This frame closes the top of a parts feeder, and a hopper stands on it. From the feeder's centre, six M6-threaded columns carry it at (±410, ±310.5), (−532.5, −60) and (532.5, 60) mm. Sheet skirts below measure 1094 × 650 mm with 80 mm corners, and it must cover their edges. Conveyors and a camera's view need a clear window of at least 980 × 550 mm.

The hopper's two flat feet lie on top from x = 256 to 426 and take M6 screws at x = 286 and 396, y = ±302. Each foot brings up to 400 N. A small hood takes M4 screws at (−536, 21) and (−536, 91). Steel blanks may strike the frame, and hands reach over it. Forty a year.

I rout the frame in one piece from 30 mm acetal plate on a vacuum table. Acetal takes knocks from blanks without paint to chip, and it is thick enough for threads. A welded steel frame would need coating and flattening.

Outside it is 1104 × 660 mm with 85 mm corners, so it overhangs the skirts by 5 mm. The window is 994 × 559 mm. The upper outer edge is rounded to 8 mm for hands.

Two column screws lie under the hopper's feet, so every head must be below the surface. The 19 mm counterbores are 9.6 mm deep, which takes a large washer and leaves 8 mm for a 6 mm head. The hopper's M6 threads are 18 mm deep, three diameters, as plastic needs.

Each foot stands close to a column. 400 N, 69 mm from it on an 820 mm span, gives 25 N m. On a bar 50.5 × 30 mm that stays below 5 MPa, even with a screw hole taken off.

The model, in CadQuery:

```python
"""Rim."""

import cadquery as cq

LARGE_WASHER = (18, 6.4, 1.6)
CLEAR = {2: 2.4, 3: 3.4, 4: 4.5, 5: 5.5, 6: 6.6, 8: 9, 10: 11, 12: 13.5, 16: 17.5}
PITCH = {2: 0.4, 3: 0.5, 4: 0.7, 5: 0.8, 6: 1, 8: 1.25, 10: 1.5, 12: 1.75, 16: 2}
CORE = {2: 1.6, 3: 2.5, 4: 3.3, 5: 4.2, 6: 5, 8: 6.8, 10: 8.5, 12: 10.2, 16: 14}
SHEET = 2
FEEDER_AT = (-48, 340)
FEEDER = (1104, 660)
FEEDER_R = 85
RIM_T = 30
RIM_OPENING = (994, 559)
SKIRT_IN = 5
COLUMN = (40, 25)
COLUMN_END, COLUMN_SIDE = (size / 2 - SKIRT_IN - SHEET - COLUMN[1] / 2 for size in FEEDER)
COLUMN_X, COLUMN_Y = 410, 60  # x of the four side columns, y of the two end ones
COLUMNS = [(x, y) for x in (-COLUMN_X, COLUMN_X) for y in (-COLUMN_SIDE, COLUMN_SIDE)]
END_COLUMNS = [(-COLUMN_END, -COLUMN_Y), (COLUMN_END, COLUMN_Y)]
HEAD_HOOD_AT = (-523, 56)
HEAD_HOOD_SCREWS = [(-13, -35), (-13, 35)]
HOPPER_X = 293
HOPPER_HALF = (259, 282)
HOPPER_FEET = (-55, 55)


def moved(points, at):
    return [(x + at[0], y + at[1]) for x, y in points]


def both(v):
    return -v, v


def tapped(body, points, size, depth):
    """Blind threaded holes, drilled four pitches deeper."""
    return body.pushPoints(points).cboreHole(CORE[size], size, depth, depth + 4 * PITCH[size])


RIM_SUNK = 8


def hopper_feet():
    return [(HOPPER_X - FEEDER_AT[0] + dx, y) for dx in HOPPER_FEET for y in both(HOPPER_HALF[1] + 20)]


opening = (
    cq.Workplane("XY")
    .rect(*RIM_OPENING)
    .extrude(RIM_T)
    .edges("|Z")
    .fillet(12)
)

rim = (
    cq.Workplane("XY")
    .rect(*FEEDER)
    .extrude(RIM_T)
    .edges("|Z")
    .fillet(FEEDER_R)
    .faces(">Z")
    .edges()
    .fillet(8)
    .cut(opening)
    .faces(">Z")
    .workplane(origin=(0, 0, RIM_T))
    .pushPoints(COLUMNS + END_COLUMNS)
    .cboreHole(CLEAR[6], LARGE_WASHER[0] + 1, RIM_SUNK + LARGE_WASHER[2])
)
rim = tapped(rim, hopper_feet(), 6, 18)
rim = tapped(rim, moved(HEAD_HOOD_SCREWS, HEAD_HOOD_AT), 4, 14)

result = rim
```
